A solar toy's motor drives its wheel shaft through one gear pair. This is the large gear. Distances run along the shaft from the face of its collar, toward the motor.

1. Pinion: 8 teeth, module 0.3 mm, 20 degrees, profile shift +0.55. Its axis is 6.0 mm from the shaft's, and its teeth run from 0.4 to 3.7 mm.
2. Shaft: 1.2 mm steel rod with a knurled seat, 1.3 mm across and 2.2 long, that ends at the 2.4 mm collar. The gear comes on from the far end of the rod and is pressed up to the collar.
3. The motor's face is at 4.4 mm and blocks everything more than 3 mm from the shaft's axis.
4. Output: 0.19 mN m, up to 3,000 rpm, without grease.
5. Yearly need: 300,000.

The centre distance fixes the tooth count: 2 x 6.0 / 0.3 − 8 = 32, a ratio of 4. The pinion's shift of +0.55 is matched with −0.55 here, so the 6.0 mm holds. The gear is 9.9 mm across.

Acetal runs dry with little friction, and moulding makes teeth this small cheaply. The tooth force is only 0.19 mN m / 4.8 mm = 0.04 N, so a face 1.2 mm wide is ample. It lies 1.5 to 2.7 mm from the collar, inside the pinion's length and clear of the motor.

A hub 3 mm across brings the bore to 2.7 mm, so that the thin gear runs true. Bored 1.26 mm, it slides freely along the 1.2 rod and is 0.04 mm tight on the seat only. The hub's end goes on first and is chamfered 0.15 mm to lead in. A pin gate on the flat face beside the bore stays off the teeth.

CAD program (CadQuery, mm):

```python
"""Gear. z = 0 is the flat face toward the motor, 2.7 mm from the collar; z runs toward the collar."""

import math
import cadquery as cq

MODULE = 0.3
GEAR_TEETH = 32
SHIFT = 0.55
TOPPING = 0.25
BACKLASH = 0.075
GEAR_W, GEAR_HUB_D, GEAR_HUB_L = 1.2, 3, 2.7
GEAR_SEAT_D = 1.3
GEAR_GRIP = 0.04


def polar(r, angle):
    return r * math.cos(math.radians(angle)), r * math.sin(math.radians(angle))


def teeth(count, shift):
    """Involute teeth of 20 degrees, one of them on +x."""
    pressure, pitch = math.radians(20), MODULE * count / 2
    base, root, tip = pitch * math.cos(pressure), pitch - MODULE * (1.25 - shift), pitch + MODULE * (1 + shift - TOPPING * (shift > 0))
    involute = lambda a: math.tan(a) - a
    half = (MODULE * (math.pi / 2 + 2 * shift * math.tan(pressure)) - BACKLASH / 2) / (2 * pitch) + involute(pressure)
    start = max(base, root)
    flank = [(r, math.degrees(half - involute(math.acos(base / r)))) for r in (start, (2 * start + tip) / 3, tip)]
    foot = flank[0][1]
    step = 360 / count
    sketch = cq.Workplane("XY").moveTo(*polar(root, -foot))
    for i in range(count):
        angle = i * step
        rising = [polar(r, angle - a) for r, a in flank]
        falling = [polar(r, angle + a) for r, a in reversed(flank)]
        sketch = (
            sketch.lineTo(*rising[0])
            .threePointArc(rising[1], rising[2])
            .lineTo(*falling[0])
            .threePointArc(falling[1], falling[2])
            .lineTo(*polar(root, angle + foot))
            .threePointArc(polar(root, angle + step / 2), polar(root, angle + step - foot))
        )
    return sketch.close()


hub = cq.Workplane("XY").circle(GEAR_HUB_D / 2).extrude(GEAR_HUB_L)

result = (
    teeth(GEAR_TEETH, -SHIFT)
    .extrude(GEAR_W)
    .union(hub)
    .faces(">Z")
    .workplane(origin=(0, 0, 0))
    .hole(GEAR_SEAT_D - GEAR_GRIP)
    .faces(">Z")
    .edges()
    .chamfer(0.15)
)
```
